This part joins a brass hub nut to the side of a small robot wheel. Heights are from the wheel's seat face, positive toward the gearbox.

- The nut lies on the axis. Its hexagon, 9.525 mm across flats and 10.5 mm over the turned corners, runs from -1.5 to +1.5 mm. Its 8 mm neck continues to +6.7 mm.
- A set screw hole in the neck begins at +3.35 mm and must stay open.
- The motor shaft's tip comes to -0.5 mm inside the nut's open D bore. It should stop there, so that the wheel needs no setting.
- The wheel's seat is 26 mm across, with a recess 13.8 mm wide and 3.3 mm deep, and three 1.5 mm pilot holes on a 9 mm radius for 2 mm tapping screws.
- Torque is 0.07 N m at stall, bending about 100 N mm.
- The joint to the nut may not work loose. Output is 8,000 a year.

Moulding the part round the nut gives a joint without play, and PA6 is tough enough to be screwed down hard on thin sections. The hexagon's flats pass the stall torque at 2 to 3 MPa at their edges.

A 13.6 mm spigot, 3 mm deep, centres the part in the recess with 0.1 mm a side. It stops 0.3 mm short of the floor, so the flange always seats on the face. It leaves 1.55 mm of nylon round the hexagon's corners.

On the other side a collar 1.2 mm high covers the hexagon's shoulder, which locks the nut endwise. It ends at +2.7 mm, 0.65 mm short of the set screw hole. Nylon also fills the end of the D bore. This floor, 2.5 mm thick in all, is the stop for the shaft.

The flange is 23 mm across and 1.5 mm thick, with three 2.3 mm holes. At stall each screw carries 70 / (3 x 9) = 2.6 N.

The part in build123d (millimetres):

```python
"""Hub flange. Moulded round the hub nut. It fills the end of the nut's bore, and that floor stops on the shaft's tip."""

import math
from build123d import *

HUB_FACE_R = 80  # from the centre line to a wheel's hub flange
DRAFT = 1
LEAD_IN = 0.4
SHAFT_D = 3
SHAFT_L = 11
SHAFT_FLAT = 1
FACE_THREAD_D = 1.6
CLAMP_FRONT_R = 72.5  # from the centre line
CLAMP_FRONT_T = 1.5
M2_CLEAR = 2.3
FLANGE_D, FLANGE_T = 23, 1.5
COLLAR_D, COLLAR_H, COLLAR_ROOT_R = 13.6, 1.2, 0.3  # it stops short of the set screw
FLANGE_SCREWS, FLANGE_SCREW_R = 3, 9
SPIGOT_H = 3
HUB_AF, HUB_HEX_D, HUB_HEX_L = 9.525, 10.5, 3  # 3/8 inch hexagon bar with its corners turned off
HUB_NECK_D, HUB_NECK_L, HUB_ROOT_R = 8, 5.2, 0.2
BORE_PLAY = 0.04
HUB_GAP = 1  # from the seated hub to the heads of the motor screws
PAN_HEADS = {1.6: (3.2, 1.3), 2: (4, 1.6), 3: (5.6, 2.4)}  # ISO 7045
MOTOR_R = CLAMP_FRONT_R - CLAMP_FRONT_T
HUB_L = HUB_NECK_L + HUB_HEX_L
HUB_MOUTH_R = CLAMP_FRONT_R + PAN_HEADS[FACE_THREAD_D][1] + HUB_GAP
HUB_DEPTH = MOTOR_R + SHAFT_L - HUB_MOUTH_R  # to the floor on which the shaft's tip stops
HUB_IN_FLANGE = Pos(0, 0, HUB_FACE_R + FLANGE_T - HUB_MOUTH_R) * Rot(180, 0, 0)
DOWN = (Align.CENTER, Align.CENTER, Align.MAX)


def polar(radius, angle):
    return radius * math.cos(math.radians(angle)), radius * math.sin(math.radians(angle))


FLANGE_HOLES = [polar(FLANGE_SCREW_R, k * 360 / FLANGE_SCREWS) for k in range(FLANGE_SCREWS)]


def shaft_sketch(play=0):
    """Section of the D shaft, or of a bore with that play round it. The flat looks to +y."""
    with BuildSketch() as section:
        Circle((SHAFT_D + play) / 2)
        with Locations((0, SHAFT_FLAT + play / 2)):
            Rectangle(2 * SHAFT_D, SHAFT_D, align=(Align.CENTER, Align.MIN), mode=Mode.SUBTRACT)
    return section.sketch


def hub_outside():
    """Neck and hexagon. In the moulded flange, the hexagon's flats carry the torque and its two ends the end loads."""
    neck, corner = HUB_NECK_D / 2, HUB_HEX_D / 2
    with BuildPart() as blank:
        with BuildSketch(Plane.XZ) as section:
            Polygon((0, 0), (neck - LEAD_IN, 0), (neck, LEAD_IN), (neck, HUB_NECK_L), (corner, HUB_NECK_L), (corner, HUB_L), (0, HUB_L), align=None)
            fillet(section.vertices().sort_by_distance((neck, HUB_NECK_L, 0))[0], HUB_ROOT_R)
        revolve(axis=Axis.Z)
        with BuildSketch():
            RegularPolygon(HUB_AF / 2, 6, major_radius=False)
        extrude(amount=HUB_L, mode=Mode.INTERSECT)
    return blank.part


def flange_blank():
    """Spigot, flange and collar. It seats on z = 0, with its spigot below and its collar above."""
    with BuildPart() as flange:
        Cylinder(COLLAR_D / 2, SPIGOT_H, align=DOWN)
        chamfer(flange.edges().group_by(Axis.Z)[0], LEAD_IN)
        with BuildSketch():
            Circle(FLANGE_D / 2)
            with Locations(*FLANGE_HOLES):
                Circle(M2_CLEAR / 2, mode=Mode.SUBTRACT)
        extrude(amount=FLANGE_T)
        with BuildSketch(Plane.XY.offset(FLANGE_T)):
            Circle(COLLAR_D / 2)
        extrude(amount=COLLAR_H, taper=DRAFT)
        fillet(flange.edges().filter_by_position(Axis.Z, FLANGE_T, FLANGE_T).sort_by_distance((0, 0, 0))[0], COLLAR_ROOT_R)
    return flange.part


blank, insert, floor = flange_blank(), HUB_IN_FLANGE * hub_outside(), HUB_IN_FLANGE * Pos(0, 0, HUB_DEPTH) * shaft_sketch(BORE_PLAY)
with BuildPart() as flange:
    add(blank)
    add(insert, mode=Mode.SUBTRACT)
    extrude(floor, amount=HUB_L - HUB_DEPTH, dir=(0, 0, -1))

result = flange.part
```
